- Fixed body of a guided air cylinder; 3,000 a year.
- Datum: piston axis at the rear face; x across, y forward, z up. Front face at y = 136.
- Piston: 12 mm, soft seal, 100 mm stroke.
- End caps: 13.25 mm bodies, 3.0 to 7.4 mm inside each face, held by DIN 472 14 × 1 rings. O-rings measure 13.8 mm before squeezing. Outward load 463 N.
- Guides: 8 mm rods right through at x = ±20.5, each in two 13 × 24 mm ball bushings from y = 92 to 140, unsqueezed, loaded with up to 83 N.
- Air: M5 ports from above and from the left for each chamber; proof 15 bar.
- Two 8-series T-slot magnetic switches on top.
- Frame screws: three rows at 40 mm pitch, 19 mm apart; M4 from above or M5 with 9 mm sleeves from below.
- Rear face: M4 on 51 × 20 mm, 5 mm sleeves 21 mm apart.

The magnetic switches rule out a steel body, and their undercut slots suit an extrusion. The profile is 6063-T6, 60 × 28 mm, with the slots and three 11.5 mm bores already in it.

- The middle bore is opened to 12 mm, honed and hard anodised for the seal.
- The bushing seats are 13.02 mm, which leaves room for retaining compound. A 2 mm length of extruded bore stays as their shoulder.
- Each cap seat steps from 14 to 13.3 mm behind the ring groove, through a rounded 20° lead-in. The O-ring passes the groove loose and is squeezed only after it.
- Side and top ports join through 2 mm drillings. A slanted drilling ends in a pocket beside the bore, clear of the working seal.
- The front left port passes 0.83 mm from the bushing seat. The upper left rear port also takes one corner of the rear pattern, so three M4 threads remain.

The part in CadQuery (millimetres):

```python
"""Housing. Origin: on the piston's axis, in the rear face."""

from math import radians, tan
import cadquery as cq

BORE = 12
WIDTH, HEIGHT, LENGTH = 60, 28, 136
CORNER = 1
GUIDE_X = 20.5
GUIDE_BORE = 13
EXTRUDED_BORE = 11.5  # all three, before they are machined
SLOT_X = 4  # two slots for 8-series T-slot proximity switches
SLOT_W, SLOT_MOUTH, SLOT_DEPTH, SLOT_LIP = 6.5, 5.2, 5, 1.7
SLOT_FLOOR_R, SLOT_EDGE_R, SLOT_LIP_R = 0.7, 0.4, 0.3
RELIEF_W, RELIEF_DEPTH, RELIEF_SLOPE = 8, 0.5, 30
THREADS = {3: (0.5, 2.5, 3.2), 4: (0.7, 3.3, 4.4), 5: (0.8, 4.2, 5.5)}
DRILL_POINT = 118
LEAD_ANGLE = 30  # of the lead-ins that have no angle of their own
RING_BORE, RING_MOUTH = 14, 14.5
RING_DEPTH = 2
RING_GROOVE_D, RING_GROOVE_W = 14.6, 1.1
SEAT_D, SEAT_DEPTH = 13.3, 7.6  # stepped down, so that the cap's O-ring passes the mouth and the groove's edges unsqueezed
SEAT_LEAD_AT, SEAT_LEAD_ANGLE = 3.3, 20  # the O-ring's lead-in to ISO 3601-2, behind the groove
SEAT_LEAD_ROOT_R, SEAT_LEAD_EDGE_R = 2, 0.5  # it is rounded at both ends
CHAMBER_D, REAR_CHAMBER, FRONT_CHAMBER = 12.6, 12, 15  # let the piston seal pass the air pockets untouched
PORT = 5
PORT_X = -12.4
REAR_PORT, FRONT_PORT = 9.5, 11.4  # from their end faces
PORT_THREAD, PORT_RUN_OUT, PORT_DRILL = 4.6, 1.2, 7  # full thread, the lead of a bottoming tap beyond it, core hole
PORT_FACE_D, SIDE_PORT_MOUTH = 8, 5.2  # the flat under a fitting's sealing ring
PASSAGE_D, CROSS_L = 2, 16.5
FEED_TILT, FEED_AT, FEED_L = 22, 2.7, 11  # it crosses the top port's axis this far down, clear of the full thread, and runs on so far
POCKET_D, POCKET_OFFSET, POCKET_W = 12, 3.5, 2.2  # keeps the drilling's edge away from the seals
MOUNT_X, MOUNT_FIRST, MOUNT_PITCH, MOUNT_ROWS = 9.5, 35, 40, 3
MOUNT_CBORE_D = 8
MOUNT_CBORE_DEPTH, MOUNT_HOLE = 9.4, 4.3
MOUNT_THREAD, MOUNT_THREAD_DEPTH = 5, 12
SLEEVE_D, SLEEVE_RECESS, SLEEVE_MOUTH = 9, 2.1, 9.7  # for the centring sleeves ZBH-9 that come loose with it
FACE_THREAD, FACE_X, FACE_Z = 4, 25.5, 10
FACE_THREAD_DEPTH, FACE_DRILL_DEPTH = 8, 10.5
CENTRING_X, CENTRING_D, CENTRING_DEPTH = 10.5, 5, 1.2  # for centring sleeves ZBH-5
CENTRING_PILOT, CENTRING_FLOOR = 4.8, 1.7  # room under the reamer; the sleeve seats on the step
BUSHING_D = 13
BUSHING_L = 24
BUSHING_OUT = 4  # only the sealed end stands out of the housing; the tracks lie inside it
BUSHING_BOND, BUSHING_MOUTH = 0.02, 13.6  # room for retaining compound: a press would pinch the balls
SHOULDER_L = 2  # a length of the extruded bore stays as the bushings' stop
TOP = HEIGHT / 2
PORT_YS = (REAR_PORT, LENGTH - FRONT_PORT)
MOUNT_YS = [MOUNT_FIRST + row * MOUNT_PITCH for row in range(MOUNT_ROWS)]
MOUNT_HOLES = [(side * MOUNT_X, y) for y in MOUNT_YS for side in (-1, 1)]
YOKE_HOLES = [(x, z) for x in (-FACE_X, FACE_X) for z in (-FACE_Z, FACE_Z)]
REAR_HOLES = [(x, z) for x, z in YOKE_HOLES if x > 0 or z < 0]  # the side port takes the fourth corner
PORT_TAPPED = PORT_THREAD + PORT_RUN_OUT
SIDE_PORT_Z = TOP - CORNER - PORT_FACE_D / 2
BUSHING_SEAT_D = BUSHING_D + BUSHING_BOND
BUSHING_SEAT_DEPTH = 2 * BUSHING_L - BUSHING_OUT
GUIDE_BORE_DEPTH = LENGTH - BUSHING_SEAT_DEPTH - SHOULDER_L
SEAT_LEAD_END = SEAT_LEAD_AT + (RING_BORE - SEAT_D) / 2 / tan(radians(SEAT_LEAD_ANGLE))


def round_hole(steps):
    """The room of a hole that runs from z = 0 down through (diameter, depth) corners."""
    corners = [(0, 0), *((d / 2, -depth) for d, depth in steps)]
    if steps[-1][0] != 0:
        corners.append((0, -steps[-1][1]))
    return cq.Workplane("XZ").polyline(corners).close().revolve(360, (0, 0), (0, 1))


def point_length(d):
    return d / 2 / tan(radians(DRILL_POINT / 2))


def lead_length(wide, narrow):
    return (wide - narrow) / 2 / tan(radians(LEAD_ANGLE))


def tapped_hole(size, thread_depth, drill_depth, mouth=None):
    core, mouth = THREADS[size][1], mouth or THREADS[size][2]
    return round_hole([(mouth, 0), (size, (mouth - size) / 2), (size, thread_depth), (core, thread_depth),
                       (core, drill_depth), (0, drill_depth + point_length(core))])


def cap_seat(chamber_end):
    """Mouth, ring groove, the O-ring's lead-in, seat and port chamber at one end of the cylinder bore."""
    seat = round_hole([(RING_MOUTH, 0), (RING_BORE, lead_length(RING_MOUTH, RING_BORE)), (RING_BORE, SEAT_LEAD_AT),
                       (SEAT_D, SEAT_LEAD_END), (SEAT_D, SEAT_DEPTH), (CHAMBER_D, SEAT_DEPTH), (CHAMBER_D, chamber_end),
                       (BORE, chamber_end + lead_length(CHAMBER_D, BORE))])
    for depth, radius in ((SEAT_LEAD_AT, SEAT_LEAD_ROOT_R), (SEAT_LEAD_END, SEAT_LEAD_EDGE_R)):
        seat = seat.edges("%CIRCLE").filter(lambda e: abs(e.Center().z + depth) < 1e-6).fillet(radius)
    groove = cq.Workplane("XY", origin=(0, 0, -RING_DEPTH)).circle(RING_GROOVE_D / 2).extrude(-RING_GROOVE_W)
    return seat.union(groove)


def placed(tool, plane, points):
    """Copies of a tool at points of a plane."""
    return cq.Workplane(plane).pushPoints(points).eachpoint(lambda loc: tool.val().moved(loc), True)


def extruded_housing():
    """The extrusion, before it is machined."""
    relief_top = RELIEF_W / 2 - RELIEF_DEPTH * tan(radians(RELIEF_SLOPE))
    body = (
        cq.Workplane("XZ")
        .rect(WIDTH, HEIGHT)
        .extrude(-LENGTH)
        .edges("|Y")
        .chamfer(CORNER)
        .pushPoints([(x, TOP - (SLOT_DEPTH + SLOT_LIP) / 2) for x in (-SLOT_X, SLOT_X)])
        .rect(SLOT_W, SLOT_DEPTH - SLOT_LIP)
        .cutBlind(-LENGTH)
        .pushPoints([(x, TOP - SLOT_DEPTH / 2) for x in (-SLOT_X, SLOT_X)])
        .rect(SLOT_MOUTH, SLOT_DEPTH)
        .cutBlind(-LENGTH)
    )
    for depth, radius in ((SLOT_DEPTH, SLOT_FLOOR_R), (SLOT_LIP, SLOT_LIP_R), (0, SLOT_EDGE_R)):
        body = (
            body.edges("|Y")
            .filter(lambda e: abs(e.Center().x) < SLOT_X + SLOT_W and abs(TOP - depth - e.Center().z) < 1e-6)
            .fillet(radius)
        )
    relief = (
        cq.Workplane("XZ")
        .polyline([(-RELIEF_W / 2, -TOP), (RELIEF_W / 2, -TOP),
                   (relief_top, RELIEF_DEPTH - TOP), (-relief_top, RELIEF_DEPTH - TOP)])
        .close()
        .extrude(-LENGTH)
    )
    bores = (
        cq.Workplane("XZ")
        .pushPoints([(-GUIDE_X, 0), (0, 0), (GUIDE_X, 0)])
        .circle(EXTRUDED_BORE / 2)
        .extrude(-LENGTH)
    )
    return body.cut(relief).cut(bores)


rear = cq.Plane((0, 0, 0), (1, 0, 0), (0, -1, 0))
front = cq.Plane((0, LENGTH, 0), (1, 0, 0), (0, 1, 0))
top = cq.Plane((0, 0, TOP), (1, 0, 0), (0, 0, 1))
bottom = cq.Plane((0, 0, -TOP), (1, 0, 0), (0, 0, 1))
side = cq.Plane(cq.Location((-WIDTH / 2, 0, SIDE_PORT_Z), (0, -90, 0)))
feed = cq.Plane(cq.Location((PORT_X, 0, TOP - FEED_AT), (0, -FEED_TILT, 0)))

housing = extruded_housing()

# Rear face
housing = (
    housing.copyWorkplane(cq.Workplane(rear))
    .pushPoints([(0, 0)])
    .hole(BORE, LENGTH)
    .cut(placed(cap_seat(REAR_CHAMBER), rear, [(0, 0)]))
    .pushPoints([(-GUIDE_X, 0), (GUIDE_X, 0)])
    .hole(GUIDE_BORE, GUIDE_BORE_DEPTH)
    .pushPoints([(-CENTRING_X, 0), (CENTRING_X, 0)])
    .hole(CENTRING_D, CENTRING_DEPTH)
    .pushPoints([(-CENTRING_X, 0), (CENTRING_X, 0)])
    .hole(CENTRING_PILOT, CENTRING_FLOOR)
    .cut(placed(tapped_hole(FACE_THREAD, FACE_THREAD_DEPTH, FACE_DRILL_DEPTH), rear, REAR_HOLES))
)

# Front face: the second cap seat and the seats of the ball bushings
bushing_seat = round_hole([(BUSHING_MOUTH, 0), (BUSHING_SEAT_D, lead_length(BUSHING_MOUTH, BUSHING_SEAT_D)),
                           (BUSHING_SEAT_D, BUSHING_SEAT_DEPTH)])
housing = (
    housing.cut(placed(cap_seat(FRONT_CHAMBER), front, [(0, 0)]))
    .cut(placed(bushing_seat, front, [(-GUIDE_X, 0), (GUIDE_X, 0)]))
)

# Mounting holes, counterbored from above
housing = (
    housing.copyWorkplane(cq.Workplane(top))
    .pushPoints(MOUNT_HOLES)
    .cboreHole(MOUNT_HOLE, MOUNT_CBORE_D, MOUNT_CBORE_DEPTH, HEIGHT)
)
# Their threads and centring recesses below
mouth = THREADS[MOUNT_THREAD][2]
mount_thread = round_hole([(SLEEVE_MOUTH, 0), (SLEEVE_D, (SLEEVE_MOUTH - SLEEVE_D) / 2), (SLEEVE_D, SLEEVE_RECESS),
                           (mouth, SLEEVE_RECESS), (MOUNT_THREAD, SLEEVE_RECESS + (mouth - MOUNT_THREAD) / 2),
                           (MOUNT_THREAD, MOUNT_THREAD_DEPTH)]).rotate((0, 0, 0), (1, 0, 0), 180)
housing = housing.cut(placed(mount_thread, bottom, MOUNT_HOLES))

# Top ports
housing = housing.cut(placed(tapped_hole(PORT, PORT_TAPPED, PORT_DRILL), top, [(PORT_X, y) for y in PORT_YS]))
# Side ports, and their drillings over the guide bore to the top ports
housing = (
    housing.cut(placed(tapped_hole(PORT, PORT_TAPPED, PORT_DRILL, SIDE_PORT_MOUTH), side, [(0, y) for y in PORT_YS]))
    .copyWorkplane(cq.Workplane(side))
    .pushPoints([(0, y) for y in PORT_YS])
    .hole(PASSAGE_D, CROSS_L)
)
# Air pockets beside the bore, and the drillings that feed them from the top ports
for y in PORT_YS:
    pocket = (
        cq.Workplane("XZ", origin=(-POCKET_OFFSET / 2, y, 0))
        .slot2D(POCKET_OFFSET + POCKET_D, POCKET_D)
        .extrude(POCKET_W / 2, both=True)
    )
    housing = housing.cut(pocket)
housing = (
    housing.copyWorkplane(cq.Workplane(feed))
    .pushPoints([(0, y) for y in PORT_YS])
    .hole(PASSAGE_D, FEED_L)
)

result = housing
```
